The sheet-metal air ducts in an incubator's chamber come off by hand for cleaning. Four of these parts hold them, two on the ceiling and two on the back wall, and stay behind when a duct is removed.

- Chamber wall: flat stainless sheet, 0.91 mm thick, not to be pierced.
- Duct: 0.91 mm sheet with a 5.5 mm hole. Its outer face lies 30 mm from the wall. Its folded edges are 29.7 mm high and must not touch the wall.
- Nut: M4 thumb nut, 9.2 mm high, with an 8 mm seat. Nothing may stick out beyond it.
- Load: up to 50 N straight away from the wall, when a filter is pulled off the duct; an estimate, taken on one part.
- Surroundings: 37 °C and humid, 180 °C when sterilising, wiped with 70% ethanol.
- Quantity: 4,000 a year.

The thin wall is the weak partner here, so the post begins with a broad foot. At 18.5 mm across, its rim is 58 mm long against 28 mm for the 9 mm shank, and the pull bends the 0.91 mm sheet along twice the length. The foot is welded on, which leaves the wall unpierced.

304 stainless steel suits the weld, the damp and the heat. The shape is round throughout, so it is turned from 19.05 mm bar.

A shoulder 29.09 mm from the wall carries the duct. With the 0.91 mm sheet on it the outer face lies at 30 mm, and the duct's edges stay 0.3 mm off the wall.

Beyond the shoulder a relief 1.3 mm long and 3 mm across lets the nut run down onto the sheet before the thread ends. This is the weakest section: 50 N/7.1 mm² = 7 MPa. The M4 end stops at 39 mm, 0.2 mm inside the nut.

The model, in build123d:

```python
"""Duct post."""

from build123d import *

THIN = 0.91
DUCT_D = 30
PIN_FOOT = [(9.25, 0), (9.25, 1.5)]
DUCT_SEAT = DUCT_D - THIN
DUCT_POST = [*PIN_FOOT, (4.5, 4), (4.5, DUCT_SEAT), (1.5, DUCT_SEAT), (1.5, DUCT_SEAT + 1.3), (2, DUCT_SEAT + 1.3), (2, 38.5), (1.5, 39)]
outline = DUCT_POST
bore = 0

with BuildPart() as p:
    with BuildSketch(Plane.XZ):
        Polygon((bore / 2, outline[0][1]), *outline, (bore / 2, outline[-1][1]), align=None)
    revolve(axis=Axis.Z)

result = p.part
```
